Design the block that joins an air supply, two cartridge valves and a pressure transducer to an inflatable knee bellows; 150 a year.

Datum: the air port's axis, on the plate the block stands on.
- Port: 11.9 mm stem, 5.2 mm high, with an O-ring 2.7 mm up.
- Plate: M3 threads at x = 15, y = ±12.5.
- Exhaust valve: M14 × 1, nose 11.9 mm, seat 7 mm, coil 19 mm across and 15 high. It blows out through its cross holes.
- Fill valve: M10 × 1, nose 6.4 mm, seat 3 mm, coil 15 mm across and 17 high. Air enters by its cross holes and leaves at its tip.
- On both valves, measured below the shoulder: thread to 5.5 mm, cross holes at 10, nose O-ring at 15, tip at 17.
- Supply: 2.5 bar, G1/8 fitting 12.8 mm across. Transducer: M5, 15 mm long.

Room: x from -13.5 to 46, 42 mm wide, 44.5 mm high with the valves on. The bellows must vent fast.

Fast venting decides the layout: the exhaust valve stands straight over the port, so air meets no corner before its seat. Three 5 mm windows round it pass 59 mm², against 38 at the 7 mm seat.

The fill valve follows at x = 18, which leaves 1 mm between the coils, and the inlet at x = 32.5. A high gallery leads from inlet to fill valve and a low one from its tip to the port. Both are 4.2 mm, twice the area of the 3 mm seat and also the core of an M5 thread. One end takes a plug and the other the transducer, for which the block is cut away below.

I mill it from 6061-T6, 27 mm high, since threads and sealing bores need true metal. The O-rings of the port and of both noses enter their bores over 30° cones. The supply could escape along the fill valve's thread, so a recess of 12.6 × 0.75 mm under its shoulder takes another O-ring. Two ears carry the M3 screws.

The model, in FreeCAD:

```python
"""Manifold. Inlet, high gallery, fill valve, low gallery, bellows; the exhaust valve stands straight over the air port and blows out through three windows."""

import math

import FreeCAD as App
import Part
from FreeCAD import Vector

SEAT_T = 4
PORT_X, EAR_X, EAR_Y = 30, 45, 12.5
M3_CLEAR = 3.4
PORT_HOLE = 12
MANIFOLD_HEAD_R, MANIFOLD_END, MANIFOLD_W, MANIFOLD_H, MANIFOLD_R, MANIFOLD_BLEND = 9, 42.5, 13.4, 27, 2, 5.2
EAR_W, EAR_ROOT_R, FOOT_END, FOOT_POCKET, SENSOR_ROOM = 7, 3.5, 27, 3.5, 13
GALLERY_D, LOW_GALLERY, HIGH_GALLERY, WINDOW_D = 4.2, 7.5, 17, 5
VALVES = {"exhaust": (0, 14, PORT_HOLE, 7, 19, 15), "fill": (18, 10, 6.5, 3, 15, 17)}
VALVE_STEP = 14.5
NOSE_FLOOR = 6.5
THREAD_DEEP = 7
FILL_BOSS_D, SHOULDER_SEAL = 16, (12.6, 0.75)  # the fill valve's shoulder squeezes an O-ring in a recess: diameter, depth
SEAL_LEAD = (0.4, 30)  # each O-ring enters its bore by a cone: width, angle
INLET_X = 32.5
INLET_THREAD = 9.728
INLET_CORE = 8.8

X, Y, Z = Vector(1, 0, 0), Vector(0, 1, 0), Vector(0, 0, 1)
UP, DOWN, FORWARD = App.Rotation(), App.Rotation(X, 180), App.Rotation(Y, 90)


def bore(place, d, depth):
    """A round hole that runs from place along its -z."""
    return Part.makeCylinder(d / 2, depth, Vector(0, 0, -depth)).transformed(place.toMatrix())


def tapped_hole(place, d, core, thread_deep, core_deep):
    return bore(place, core, core_deep).fuse(bore(place, d, thread_deep))


def sealed_hole(place, d, depth):
    """A bore with a lead-in cone for its O-ring."""
    lead = SEAL_LEAD[0] / math.tan(math.radians(SEAL_LEAD[1]))
    cone = Part.makeCone(d / 2, d / 2 + SEAL_LEAD[0], lead, Vector(0, 0, -lead))
    return bore(place, d, depth).fuse(cone.transformed(place.toMatrix()))


EAR_SCREWS = [(EAR_X, EAR_Y), (EAR_X, -EAR_Y)]


def line(x1, y1, x2, y2):
    return Part.makeLine(Vector(x1, y1, 0), Vector(x2, y2, 0))


def arc(x, y, r, start, end):
    return Part.makeCircle(r, Vector(x, y, 0), Z, start, end)


def manifold_outline(foot):
    """A round head over the air port, a boss round the fill valve and a bar behind it; the foot is shorter, and has two ears."""
    fill_x = VALVES["fill"][0]
    boss_r = FILL_BOSS_D / 2

    # blend between the head and the straight side
    blend_y = boss_r + MANIFOLD_BLEND
    blend_x = math.sqrt((MANIFOLD_HEAD_R + MANIFOLD_BLEND) ** 2 - blend_y ** 2)
    head_angle = math.degrees(math.atan2(blend_y, blend_x))
    side = [arc(blend_x, blend_y, MANIFOLD_BLEND, 180 + head_angle, 270)]

    if foot:
        ear_x = EAR_X - PORT_X
        left, right = ear_x - EAR_W / 2, ear_x + EAR_W / 2
        root_y = boss_r + EAR_ROOT_R
        side += [
            line(blend_x, boss_r, left - EAR_ROOT_R, boss_r),
            arc(left - EAR_ROOT_R, root_y, EAR_ROOT_R, 270, 360),
            line(left, root_y, left, EAR_Y),
            arc(ear_x, EAR_Y, EAR_W / 2, 0, 180),
            line(right, EAR_Y, right, root_y),
            arc(right + EAR_ROOT_R, root_y, EAR_ROOT_R, 180, 270),
            line(right + EAR_ROOT_R, boss_r, FOOT_END, boss_r),
        ]
        end = line(FOOT_END, -boss_r, FOOT_END, boss_r)
    else:
        # blend between the boss and the bar
        bar_y = MANIFOLD_W / 2
        neck_y = bar_y + MANIFOLD_BLEND
        neck_dx = math.sqrt((boss_r + MANIFOLD_BLEND) ** 2 - neck_y ** 2)
        neck_angle = math.degrees(math.atan2(neck_y, neck_dx))
        corner_x, corner_y = MANIFOLD_END - MANIFOLD_R, bar_y - MANIFOLD_R
        side += [
            line(blend_x, boss_r, fill_x, boss_r),
            arc(fill_x, 0, boss_r, neck_angle, 90),
            arc(fill_x + neck_dx, neck_y, MANIFOLD_BLEND, 180 + neck_angle, 270),
            line(fill_x + neck_dx, bar_y, corner_x, bar_y),
            arc(corner_x, corner_y, MANIFOLD_R, 0, 90),
        ]
        end = line(MANIFOLD_END, -corner_y, MANIFOLD_END, corner_y)

    # counterclockwise: head, lower side, end, upper side
    head = arc(0, 0, MANIFOLD_HEAD_R, head_angle, 360 - head_angle)
    lower_side = [e.mirror(Vector(0, 0, 0), Y) for e in side]
    return Part.Face(Part.Wire([head] + lower_side + [end] + side[::-1]))


MANIFOLD_PORTS = {"plug": (App.Placement(Vector(MANIFOLD_END, 0, HIGH_GALLERY), FORWARD), MANIFOLD_END - VALVES["fill"][0], 8),
                  "sensor": (App.Placement(Vector(FOOT_END, 0, LOW_GALLERY), FORWARD), FOOT_END, 5.5)}
EXHAUST_WINDOWS = [App.Placement(Vector(0, 0, 0), App.Rotation(Z, angle))
                   * App.Placement(Vector(MANIFOLD_HEAD_R, 0, HIGH_GALLERY), FORWARD) for angle in (90, 180, 270)]

block = manifold_outline(False).extrude(Vector(0, 0, MANIFOLD_H))
block = block.cut(Part.makeBox(MANIFOLD_END, MANIFOLD_W + 2, SENSOR_ROOM, Vector(FOOT_END, -MANIFOLD_W / 2 - 1, 0)))
block = block.fuse(manifold_outline(True).extrude(Vector(0, 0, SEAT_T))).removeSplitter()

for x, y in EAR_SCREWS:
    block = block.cut(bore(App.Placement(Vector(x - PORT_X, y, SEAT_T), UP), M3_CLEAR, SEAT_T))

for x, d, nose, *_ in VALVES.values():
    floor = NOSE_FLOOR if x else 0
    block = block.cut(tapped_hole(App.Placement(Vector(x, 0, MANIFOLD_H), UP), d, d - 1, THREAD_DEEP, MANIFOLD_H - VALVE_STEP))
    block = block.cut(sealed_hole(App.Placement(Vector(x, 0, VALVE_STEP), UP), nose, VALVE_STEP - floor))

fill_x = VALVES["fill"][0]
block = block.cut(bore(App.Placement(Vector(fill_x, 0, MANIFOLD_H), UP), *SHOULDER_SEAL))
block = block.cut(sealed_hole(App.Placement(Vector(0, 0, 0), DOWN), PORT_HOLE, LOW_GALLERY))
block = block.cut(bore(App.Placement(Vector(fill_x, 0, 0), DOWN), SHOULDER_SEAL[0], FOOT_POCKET))

block = block.cut(tapped_hole(App.Placement(Vector(INLET_X, 0, MANIFOLD_H), UP), INLET_THREAD, INLET_CORE, THREAD_DEEP, MANIFOLD_H - VALVE_STEP))

for place in EXHAUST_WINDOWS:
    block = block.cut(bore(place, WINDOW_D, MANIFOLD_HEAD_R))

for place, depth, thread in MANIFOLD_PORTS.values():
    block = block.cut(tapped_hole(place, 5, GALLERY_D, thread, depth))

result = block.removeSplitter()
Part.show(result)
```
